- 30,000 a year, for the base of a toy robot arm that a child builds without tools or glue.
- Holds the deck at its height near the turning turret, and keeps it from lifting.
- Datum: top face of the floor, on the post's centreline.
- Floor: 3 mm thick, with an opening for a 5 x 3 mm peg.
- Bed: a 9 mm stack of boards on the floor, with an opening for a 14 x 3 mm section.
- Deck: 3 mm thick, underside 30 mm up, with an opening for an 8 x 3 mm tab.
- Fit: all three openings are 0.1 mm shorter and narrower than the sections they take, so that they grip.
- Load: the loaded arm at full reach presses down with up to 25 N here. Uplift is slight, when the arm swings to the other side.
- Used indoors; water may be spilt.

A short strut with a shoulder at each end meets this. I cut it by laser from 3 mm MDF, 14 mm wide and 30 mm between its shoulders.

The peg below is 5 mm wide, so 9 x 3 mm of shoulder stands on the floor. The tab above is 8 mm wide and leaves 6 x 3 = 18 mm² under the deck. There 25 N makes 1.4 MPa, which is light for MDF. The bed's opening grips the 14 mm body over 9 mm of height and keeps the post upright, so the peg only has to locate it.

Against uplift, the tab stands 6.5 mm above the deck's underside and narrows to 7 mm just over the deck. A silicone band in the neck, of 5 mm bore and 1.8 mm thick, holds the deck down. One of 8 mm bore, which suits the kit's wider tabs, would fail at this: it is 25 mm round its inside and the head only 22 mm, so it would go on unstretched, lie loose and could slip off again. At 15.7 mm round, the smaller band stretches by 40% over the head and stays stretched by 27% in the neck, which is 20 mm round. A child can fit and remove it by hand. Rounded corners on the tab and peg lead them into their openings.

The model, in build123d:

```python
"""Deck post, drawn flat with y upward. The datum, the floor's top face, is at y = 17."""

from build123d import *

T = 3  # printed MDF
PROUD = T + 1.5  # a tab that stands out of its slot
BAND = 1.8  # thickness of the silicone band, which has 5 mm bore
BAND_NECK = 0.5
BAND_TAB, BAND_HEAD = 12, 3.5
PIN_HOLE = 4.9
FLOOR_Z = 14
DECK_Z = 47
FLOOR_TOP = FLOOR_Z + T
GUIDE_TAB = 8
POST_W = 14
PEG = 5


def block(x0, x1, y0, y1, radius=0, mode=Mode.ADD):
    with Locations(((x0 + x1) / 2, (y0 + y1) / 2)):
        if radius:
            RectangleRounded(abs(x1 - x0), abs(y1 - y0), radius, mode=mode)
        else:
            Rectangle(abs(x1 - x0), abs(y1 - y0), mode=mode)


def tabs(places, length, reach=PROUD, turn=0):
    """Tabs on an edge; their round corners lead them in."""
    with Locations(*places):
        RectangleRounded(length, 2 * reach, min(1.5, reach / 4), rotation=turn)


def banded_tab(x, y, turn=0, length=BAND_TAB, board=T):
    """A tab toward +y, or turned from there, with a neck for a band just beyond the board that it passes through."""
    with Locations(Location((x, y, 0), turn)):
        tabs([(0, 0)], length, board + BAND_HEAD)
        holes([(side * (length / 2 - BAND_NECK + BAND / 2), board + BAND / 2) for side in (-1, 1)], BAND)


def holes(places, diameter=PIN_HOLE):
    with Locations(*places):
        Circle(diameter / 2, mode=Mode.SUBTRACT)


with BuildPart() as post:
    with BuildSketch():
        block(-POST_W / 2, POST_W / 2, FLOOR_TOP, DECK_Z)
        banded_tab(0, DECK_Z, length=GUIDE_TAB)
        tabs([(0, FLOOR_TOP)], PEG)
    extrude(amount=T)

result = post.part
```
